On a screw-driven axis, one removable piece has to hold the screw's fixed bearing and also centre and carry the motor's adapter. Datum: the drive face of the end cap, on the screw's axis.
- Adapter: clamps on a pilot 25 mm across that stands 5 mm out. Motor and adapter weigh 0.6 kg, centred 60 mm out.
- Cap: seat ring 0.5 mm out, 24.6 mm across; M20 x 1 thread down to 7.5 mm deep; bore 18 mm from 9.1 to 13.5 mm deep.
- Bearing: 5 x 14 x 7, its front at the datum, put in from behind. It is clamped by a ring nut M15 x 0.75, 5 mm long.
- Coupling half turning in front: 15.5 mm across down to 2.5 mm out, then 7.4 mm across down to the bearing.
- Screw thrust 40 N; about 1 kN toward the motor if the carriage hits its stop.
- The motor's weight must not work on the bearing's clamp.
- 6,000 pieces a year.

All the interfaces lie on one axis, so this is a turned part, in 6061-T6, anodised. Pilot, flange, nose, threads and bearing seat are cut in one chucking, which keeps motor and screw in line.

The flange is drawn down on the cap's seat ring, and the nose, with 0.02 mm of play, centres in the 18 mm bore. The thread only pulls. Tightened with 8 Nm it should give about 2 kN, and the flange would open near 2 kN x 5 mm = 10 Nm. The motor brings 0.6 x 9.81 x 0.06 = 0.35 Nm. None of it reaches the ring nut, which has its own thread inside.

A web 2 mm thick, with an 11 mm hole, is the shoulder for the bearing's outer ring and lets the coupling's narrow end through. In front of it the bore is 17 mm, which leaves the coupling 0.75 mm all round and 0.5 mm endwise. Four 2 mm holes in the face take a pin spanner.

The part in build123d (millimetres):

```python
"""Centring collar. Its front face lies on z = 0 and its nose points to -z; the datum, the cap's drive face, is at z = -5. The flange seats on the drive cap, the nose centres it there; the fixed bearing goes in from the nose."""

from build123d import *

MOUTH_D = 11
LEAD_IN, THREAD_LEAD = 0.3, 0.7  # chamfers of seats and of fine threads
FIXED_D = 14
FIXED_W = 7
FIXED_Y = 0
RETAINER_D = 15
RETAINER_PITCH = 0.75
RETAINER_L = 5
COLLAR_D, COLLAR_BORE = 25, 17  # the size 32 motor adapter clamps on this pilot
COLLAR_PROUD, COLLAR_BORE_DEEP = 5, 3
COLLAR_SEAT_H = 0.5
COLLAR_L = COLLAR_PROUD + FIXED_Y + FIXED_W + RETAINER_L
COLLAR_THREAD_D = 20
COLLAR_THREAD_L = 4.5
COLLAR_NECK_D, COLLAR_NECK_L = 18.6, 2
COLLAR_THREAD_Z = COLLAR_PROUD - COLLAR_SEAT_H + COLLAR_NECK_L
REGISTER_D, REGISTER_PLAY = 18, 0.02  # its nose is centred in the cap's bore
COLLAR_TAPPED = RETAINER_L + 0.5  # thread of the retainer, with its relief
SPANNER_D, SPANNER_PCD, SPANNER_DEEP = 2, 20, 3
UP = (Align.CENTER, Align.CENTER, Align.MIN)


def turned(outline):
    """A solid of revolution about z through points (radius, z)."""
    with BuildPart(mode=Mode.PRIVATE) as solid:
        with BuildSketch(Plane.XZ):
            with BuildLine():
                Polyline(outline, close=True)
            make_face()
        revolve(axis=Axis.Z)
    return solid.part


back, shoulder = COLLAR_PROUD - COLLAR_SEAT_H, COLLAR_PROUD + FIXED_Y
start, end = COLLAR_THREAD_Z, COLLAR_THREAD_Z + COLLAR_THREAD_L
rim, thread, neck, nose = COLLAR_D / 2, COLLAR_THREAD_D / 2, COLLAR_NECK_D / 2, (REGISTER_D - REGISTER_PLAY) / 2
with BuildPart() as collar:
    add(turned([(COLLAR_BORE / 2, 0), (rim - LEAD_IN, 0), (rim, -LEAD_IN), (rim, -back), (neck, -back), (neck, -start),
                (thread, -start), (thread, THREAD_LEAD - end), (thread - THREAD_LEAD, -end), (nose, -end), (nose, LEAD_IN - COLLAR_L),
                (nose - LEAD_IN, -COLLAR_L), (MOUTH_D / 2, -COLLAR_L), (MOUTH_D / 2, -COLLAR_BORE_DEEP), (COLLAR_BORE / 2, -COLLAR_BORE_DEEP)]))
    with Locations((0, 0, -COLLAR_L)):  # seat of the bearing and thread of its retainer
        Hole(FIXED_D / 2, COLLAR_L - shoulder)
        Hole(RETAINER_D / 2, COLLAR_TAPPED)
    with Locations((0, 0, COLLAR_TAPPED - COLLAR_L)):
        Cone((RETAINER_D - RETAINER_PITCH) / 2, FIXED_D / 2, LEAD_IN, align=UP, mode=Mode.SUBTRACT)
    with PolarLocations(SPANNER_PCD / 2, 4):
        Hole(SPANNER_D / 2, SPANNER_DEEP)

result = collar.part
```
